Inside a lamp house, a mirror at 45° lets the unwanted heat and visible light of a 500 W lamp pass straight up. Something has to catch it before it reaches the painted roof and the fan. The light arrives from below as a round patch 80 mm across, its centre 90 mm in front of the rear wall.

The wall has two 4.5 mm holes, 30 mm either side of that centre, reached from outside. Heights count from these holes: the mirror's clips reach to 10 mm below them, and the roof is 35.5 mm above. An 80 mm fan in the roof, 85 mm from the wall, draws 1 m³/min past the part. The yearly need is 30.

The patch sets the plan size. It spans 40 mm either side of centre and reaches 130 mm from the wall, so a plate 92 wide and 135 mm long catches all of it with 5 mm or more to spare.

A finned section of 6063 sawn to length gives both the plate and its cooling surface. Milling the fins would waste most of a block, and 30 a year wouldn't pay for a die of our own, so I use a stock section. Its base is 8 mm thick, with ten fins 2 mm thick and 25 mm high, 10 mm apart. The fins stand up into the fan's air. The whole is 33 mm high and leaves 6.5 mm under the roof. Black anodising helps it absorb the light.

It weighs 0.45 kg and hangs from the wall by two M4 threads in the end of its base, on the base's mid-height. Its running temperature has to be measured.

The model, in FreeCAD:

```python
"""Heat sink. Takes the light that the cold mirror lets through.

y = 0 is the rear wall's inner face, and z = 0 the base's underside, 4 mm below the wall's holes.
"""

import FreeCAD as App
import Part
from FreeCAD import Vector


def both(size):
    return (-size, size)


def grid(us, vs):
    return [(u, v) for u in us for v in vs]


def row(count, pitch, middle=0):
    return [middle + pitch * (k - (count - 1) / 2) for k in range(count)]


PITCH = {2: 0.4, 3: 0.5, 4: 0.7, 5: 0.8, 6: 1, 8: 1.25, 10: 1.5, 12: 1.75}
SINK_T = 33
SINK_SCREWS = grid(both(30), (4,))


def block(xs, ys, zs):
    """A block between limits."""
    spans = (xs, ys, zs)
    return Part.makeBox(*[b - a for a, b in spans], Vector(*[a for a, b in spans]))


def drill(shape, spots, d, depth):
    """Holes from the face at y = 0 into the part; a spot gives x and z."""
    return shape.cut([Part.makeCylinder(d / 2, depth, Vector(x, 0, z), Vector(0, -1, 0)) for x, z in spots])


def tap(shape, spots, d, depth):
    """Blind tapped holes: the core is drilled three pitches past the thread."""
    pitch = PITCH[d]
    shape = drill(shape, spots, d, depth)
    return drill(shape, spots, d - pitch, depth + 3 * pitch)


base = block(both(46), (-135, 0), (0, 8))
fins = [block((x - 1, x + 1), (-135, 0), (8, SINK_T)) for x in row(10, 10)]
part = base.multiFuse(fins).removeSplitter()
part = tap(part, SINK_SCREWS, 4, 8)

result = part
Part.show(result)
```
